Please design the rear corner post for a display cabinet's welded side frame. Heights are from the post's lower end.

- A leg, 35 × 45 mm outside at its top, is welded on below. The cabinet's top rests at 1675 mm.
- Two side rails, 35 mm wide and 40 mm high, butt against the 35 mm wide front face, flush with the post's two ends.
- Three shelf supports are welded to the inner 45 mm face, with undersides at 427, 827 and 1227 mm. Each brings 55 N. A back stile and glazing lip are welded on too.
- A glazing bead lies on the front face between the rails. Its 7.5 mm clearance holes are on a line 7.5 mm from the inner face, at 132.5, 602.5, 1072.5 and 1542.5 mm. Owners remove it to change the glass.

The post carries up to 400 N downwards. It lives indoors. We need 2,000 a year.

The leg and rails settle the outside at 35 × 45 mm, so I take a tube of that section and choose the wall. In S235 with a 1 mm wall, the section is about 153 mm², and 400 N gives under 3 MPa. Buckling is far off too: with I ≈ 31,000 mm⁴ over 1675 mm, the Euler load is about 23 kN. A thicker wall would only add mass.

The tube is sawn square to 1675 mm, so leg and rails meet it without shaping. The bead has to come off and go back, so it gets ST4.2 tapping screws. Four 3.2 mm pilot holes are drilled in a jig through the front wall only, on the bead's line. One millimetre of steel is enough for the screws to cut a thread.

The post is welded into the side frame first and powder coated with it.

CAD program (FreeCAD, mm):

```python
"""Rear post. The origin is at mid-length, 837.5 mm above the lower end; +Y is the front face, +X the inner face."""

import FreeCAD as App
import Part
from FreeCAD import Vector

HEIGHT = 1860
TOP_H = 15
POST_W = 35
POST_D = 45
LEG_H = 170
WALL = 1  # of the tube
Z_TOP = HEIGHT - TOP_H
WAFER_PILOT = 3.2
BEAD_EDGE = 7.5
LONG_SCREWS = (-705, -235, 235, 705)


def rounded_bar(w, h, length, radius):
    bar = Part.makeBox(w, h, length, Vector(-w / 2, -h / 2, -length / 2))
    corners = [e for e in bar.Edges if abs(e.Vertexes[0].Z - e.Vertexes[1].Z) > length / 2]
    return bar.makeFillet(radius, corners)


def tube(w, h, length):
    bore = rounded_bar(w - 2 * WALL, h - 2 * WALL, length, WALL)
    return rounded_bar(w, h, length, 2 * WALL).cut(bore)


side = -1

pilots = [
    Part.makeCylinder(
        WAFER_PILOT / 2,
        2 * WALL,  # through the front wall, into the bore
        Vector(side * (BEAD_EDGE - POST_W / 2), POST_D / 2, z),
        Vector(0, -1, 0),
    )
    for z in LONG_SCREWS
]

result = tube(POST_W, POST_D, Z_TOP - LEG_H).cut(pilots)
Part.show(result)
```
